Two upright side members, 240 a year, join a tow tractor's steering head to its floor frame. Heights are from the ground, lengths from the steering axis. The head plate rests on the member at 508 mm, from 262 mm ahead to 230 mm behind; from there the cab floor's underside lies at 455 mm, back to a bulkhead at 332 mm. A 60 mm square floor tube, 135 to 195 mm high, comes through the bulkhead, ends 210 mm behind the axis and lies against the member's inner face. The wheel, 25 mm behind the axis, pushes up with 6.1 kN, shared by both members. The turning fork swings through the member's plane below 370 mm ahead of the axis, and the tyre below 300 mm to 100 mm behind it. A 60 mm bundle of cables and pipe crosses at 283 mm behind, 300 mm high.

The load has to come down from a high head plate to a low tube while the fork swings underneath. A flat plate on edge does this in one piece, so I laser-cut it from 10 mm S355 and weld it.

Ahead of the axis the lower edge stays at 380 mm, above the fork, which leaves a neck 128 mm deep. Behind it the edge slopes down to the tube, with a 100 mm radius at the inner corner so that the stress turns gently. The plate laps the tube for 122 mm and reaches past it above and, by 4 mm, below, which leaves room for fillet welds.

At the bulkhead the plate is 324 mm deep: 3050 × 307 / 175,000 = 5 MPa, so the wheel's upward push doesn't set the thickness. A 70 mm hole passes the cables with room for a grommet.

The model, in FreeCAD:

```python
"""Front member, drawn on its side: x runs aft, with the steering axis at x = -1110, and y is the height from the ground."""

import FreeCAD as App
import Part
from FreeCAD import Vector

WHEELBASE, TRAIL = 1110, 25
REAR_Y = 25
FRONT_Y = REAR_Y - WHEELBASE
STEER_Y = FRONT_Y - TRAIL
SILL_Z = 460
KEEL_Z = 131
BULKHEAD_T = 8
BAY_FRONT = -770
FLOOR_T = 5
UNDERPLATE_T = 4
CHANNEL, CHANNEL_Y = (60, 60, 5, 10), (-900, -105)  # two tubes join nose and tail, through both bulkheads: width, height, wall, corner; their ends
RAIL_Z = KEEL_Z + UNDERPLATE_T + CHANNEL[1]
MEMBER_T = 10
CABLE_WAY = (-827, 300)
CABLE_WAY_D = 70
HEAD_Z = 520
HEAD_T = 12
HEAD_REAR = -880
WALL_Y = -1372


def make_front_member():
    top, floor, rear = HEAD_Z - HEAD_T, SILL_Z - FLOOR_T, BAY_FRONT - BULKHEAD_T
    bend = Vector(STEER_Y + 50, 380, 0)
    corners = [
        Vector(CHANNEL_Y[0], RAIL_Z + 10, 0),
        Vector(CHANNEL_Y[0], KEEL_Z, 0),
        Vector(rear, KEEL_Z, 0),
        Vector(rear, floor, 0),
        Vector(HEAD_REAR, floor, 0),
        Vector(HEAD_REAR, top, 0),
        Vector(WALL_Y, top, 0),
        Vector(WALL_Y, 380, 0),
        bend,
    ]
    part = Part.Face(Part.makePolygon(corners + corners[:1])).extrude(Vector(0, 0, MEMBER_T))

    # round the upright edge at the bend
    middle = bend + Vector(0, 0, MEMBER_T / 2)
    part = part.makeFillet(100, [e for e in part.Edges if e.CenterOfMass.distanceToPoint(middle) < 0.01])

    hole = Part.makeCylinder(CABLE_WAY_D / 2, MEMBER_T + 2, Vector(*CABLE_WAY, -1))
    return part.cut(hole)


result = make_front_member()
Part.show(result)
```
